- Two of these hang a fixed gripper jaw under a base plate, across the guide rails.
- Datum: middle of the part's front edge at the base's underside; x across, y to the rear, z up.
- Base: M8 threads, 14.5 deep, at x = ±33, y = 12 and 58. Dowel holes, 5 mm, 9 deep, at x = ±33, y = 35.
- Rail along y: 23 wide, 20 proud of the base, its middle at x = +11 or -11 depending on the station. One shape must fit both.
- Jaw plate on the front, y = 0: M6 screws at x = ±16, z = -36, reaching 12.4 mm in; a 5 mm dowel hole at x = 0.
- Stiffening plate below: top edge at z = -46, 12 thick, 70 long, M6 threads at y = 22 and 52.
- Load: 840 N to the rear, 250 mm below the base.
- 120 a year; no jigs.

The load tips the part with 840 x 0.25 = 210 N m, so it needs length along the pull and a solid body. I mill a bridge from 6061-T6: 86 wide, 70 long, 46 high.

The rail passes through a slot 48 wide and 24 deep. The rail reaches 22.5 mm from the middle on one side or the other, so a central slot clears it by 1.5 mm in either station. There is 4 mm below it.

The legs are 19 mm wide and take four M8 screws from underneath. Tipping on the rear edge, the front pair sits 58 mm away: 210 / 0.058 / 2 = 1.8 kN each at most.

Under the slot, 22 mm remains. Two M6 screws go down through it into the stiffening plate, with their heads sunk clear of the rail.

Two pressed dowels find the base, and one in the front finds the jaw, so position doesn't depend on the fitter.

CAD program (FreeCAD, mm):

```python
"""Hanger."""

import FreeCAD as App
import Part
from FreeCAD import Vector

UP = Vector(0, 0, 1)
DOWN = Vector(0, 0, -1)
FRONT = Vector(0, -1, 0)
SIDES = (-1, 1)
PITCH = {3: 0.5, 4: 0.7, 5: 0.8, 6: 1, 8: 1.25, 10: 1.5, 16: 1.5}
TAP_DRILL = {4: 3.3, 5: 4.2, 6: 5, 8: 6.8, 10: 8.5, 16: 14.5}
CLEARANCE = {4: 4.5, 5: 5.5, 6: 6.6, 8: 9, 10: 11}
COUNTERBORE = {4: 8, 5: 10, 6: 11, 8: 15, 10: 18}
SINK = {4: 5, 5: 5.4, 6: 6.4, 8: 8.4, 10: 10.4}
RUN_OUT = 2  # pitches of tap drill under a blind thread
LEAD_IN = 0.5
DOWEL_D = 5
DOWEL_L = 16
REAM_STOCK = 0.2
REAM_RUN_OUT = 1
DOWEL_TIGHT, DOWEL_SLIP = 4.98, 5.03  # reamers: an m6 dowel is pressed into the first hole, and has 0.02 to 0.04 of play in the second
HANGER_W = 86
HANGER_L = 70
HANGER_H = 46
HANGER_SLOT_W = 48
HANGER_SLOT_H = 24
HANGER_BASE_SCREWS = [Vector(s * 33, y, -HANGER_H) for s in SIDES for y in (12, HANGER_L - 12)]
HANGER_DOWELS = [Vector(p.x, HANGER_L / 2, 0) for p in HANGER_BASE_SCREWS[::2]]
HANGER_GUSSET_SCREWS = [Vector(0, y, -HANGER_SLOT_H) for y in (22, 52)]
HANGER_JAW_Z = -36
HANGER_JAW_HOLES, HANGER_JAW_DOWELS = [Vector(s * 16, 0, HANGER_JAW_Z) for s in SIDES], [Vector(0, 0, HANGER_JAW_Z)]
EDGE_THREAD = 16


def drilled(part, points, normal, d, depth):
    for p in points:
        part = part.cut(Part.makeCylinder(d / 2, depth, p, normal * -1))
    return part


def counterbored(part, points, normal, thread, depth):
    part = drilled(part, points, normal, CLEARANCE[thread], depth)
    return drilled(part, points, normal, COUNTERBORE[thread], SINK[thread])


def blind_tapped(part, points, normal, thread, depth):
    part = drilled(part, points, normal, thread, depth)
    return drilled(part, points, normal, TAP_DRILL[thread], depth + RUN_OUT * PITCH[thread])


def lead_in(part, points, normal, d, size=LEAD_IN):
    for p in points:
        part = part.cut(Part.makeCone(d / 2 + size, d / 2, size, p, normal * -1))
    return part


def dowel_holes(part, points, normal, depth, d=DOWEL_SLIP, run_out=REAM_RUN_OUT):
    """Reamed; a machine reamer leaves the drill's last millimetre."""
    part = drilled(part, points, normal, d, depth)
    part = drilled(part, points, normal, DOWEL_D - REAM_STOCK, depth + run_out)
    return lead_in(part, points, normal, d)


def make_hanger():
    hanger = Part.makeBox(HANGER_W, HANGER_L, HANGER_H, Vector(-HANGER_W / 2, 0, -HANGER_H))
    hanger = hanger.cut(Part.makeBox(HANGER_SLOT_W, HANGER_L, HANGER_SLOT_H, Vector(-HANGER_SLOT_W / 2, 0, -HANGER_SLOT_H)))
    hanger = counterbored(hanger, HANGER_BASE_SCREWS, DOWN, 8, HANGER_H)
    hanger = counterbored(hanger, HANGER_GUSSET_SCREWS, UP, 6, HANGER_H - HANGER_SLOT_H)
    hanger = blind_tapped(hanger, HANGER_JAW_HOLES, FRONT, 6, EDGE_THREAD)
    hanger = dowel_holes(hanger, HANGER_DOWELS, UP, DOWEL_L / 2, DOWEL_TIGHT)
    hanger = dowel_holes(hanger, HANGER_JAW_DOWELS, FRONT, DOWEL_L / 2, DOWEL_TIGHT)
    return hanger


result = make_hanger()
Part.show(result)
```
